- One of two posts that carry a robot lid's hinge shaft.
- Datum: the shaft's axis. x to the rear, y up, in mm.
- The shaft runs in a flanged bush, 10 outside, with an 8.5 shank.
- A bulkhead's face stands at x 12; M4 screws come through it at y −110 and −136. Behind the post it ends at y −85.
- A deck's underside is at y −25.5, with an M4 screw from above at x 24.
- An 8 mm stop pin for the lid's arm sits at x 16.9, y −37.4.
- The roof's underside is at y 11. Along the shaft, 14 is free.
- Worst load: 460 N across the shaft, when someone forces the lid against its drive.
- Damp air. 200 a year.

All the interfaces lie in one plane, so the post is a profile, laser-cut from 12 mm 6061 plate. The bores and threads follow in a jig, since the bush and the pin need closer fits than a laser gives.

A 16 mm ear leaves 3 mm round the bush and stays 3 mm under the roof. Below it the post is 16 mm deep and lies flat on the bulkhead. A nose reaches back under the deck: it takes the third screw, close below the shaft, and gives metal round the stop pin.

Even if the deck's screw held nothing, 460 N would bend the post at its upper bulkhead screw with 460 × 110 = 50,600 N mm. The thread leaves 8 mm of its width there, a modulus of 341 mm³, so the stress is 148 N/mm² of 276.

CAD program (build123d, mm):

```python
"""Hinge post. About the hinge's axis: x runs to the rear, y up. It lies on the bulkhead, and its nose reaches under the deck."""

import math
from build123d import *

BUSH_D = 10
LEAD_IN = 0.5
THIN = 1.5
BULKHEAD_Y = 240
DECK_Z = 704
LID_MOST = 95
HINGE = (-252, 728)  # the shaft's place in the robot, whose y runs to the rear and z up
NECK_W = 15
NECK_ANGLE = 182
POST_W, POST_EAR_D, POST_BACK, POST_DROP, POST_SCREW_ZS = 12, 16, 4, 144, (-110, -136)
POST_NOSE, POST_TOP_SCREW = [(21, -45), (31, -34)], 24  # under the deck, from the hinge's axis
STOP_PIN, STOP_R, LID_STOP = (8, 30), 41, LID_MOST + 1  # the lid's arms (NECK) meet these pins just past the driven range


def polar(r, angle):
    return r * math.cos(math.radians(angle)), r * math.sin(math.radians(angle))


def facing(point, way, x_dir=None):
    """The place at a point whose z looks along way."""
    return Plane(origin=point, z_dir=way, x_dir=x_dir).location


RAIL_TOP = DECK_Z - THIN
POST_PAD, POST_TOP = -BULKHEAD_Y - HINGE[0], RAIL_TOP - HINGE[1]
STOP_AT = polar(STOP_R, NECK_ANGLE + LID_STOP + math.degrees(math.asin((NECK_W + STOP_PIN[0]) / 2 / STOP_R)))
POST_BORES = [((0, 0), BUSH_D), (STOP_AT, STOP_PIN[0] - 0.03)]

with BuildPart() as post:
    with BuildSketch() as outline:
        Circle(POST_EAR_D / 2)
        Polygon((-POST_BACK, 0), (-POST_BACK, -POST_DROP), (POST_PAD, -POST_DROP), (POST_PAD, POST_NOSE[0][1] - 2), *POST_NOSE, (POST_NOSE[1][0], POST_TOP),
                (POST_PAD, POST_TOP), polar(POST_EAR_D / 2, 22), align=None)
        fillet([v for v in outline.vertices() if abs(v.X + POST_BACK) < 0.01 and v.Y > -POST_EAR_D], 5)
    extrude(amount=POST_W / 2, both=True)
    for (x, y), d in POST_BORES:
        with Locations(*[facing((x, y, side * POST_W / 2), (0, 0, side)) for side in (-1, 1)]):
            CounterSinkHole(d / 2, round(d) / 2 + LEAD_IN, POST_W / 2, 90)
    with Locations(*[facing((POST_PAD, y, 0), (1, 0, 0)) for y in POST_SCREW_ZS]):
        Hole(4 / 2, POST_PAD + POST_BACK)
    with Locations(facing((POST_TOP_SCREW, POST_TOP, 0), (0, 1, 0))):
        Hole(4 / 2, 9)

result = post.part
```
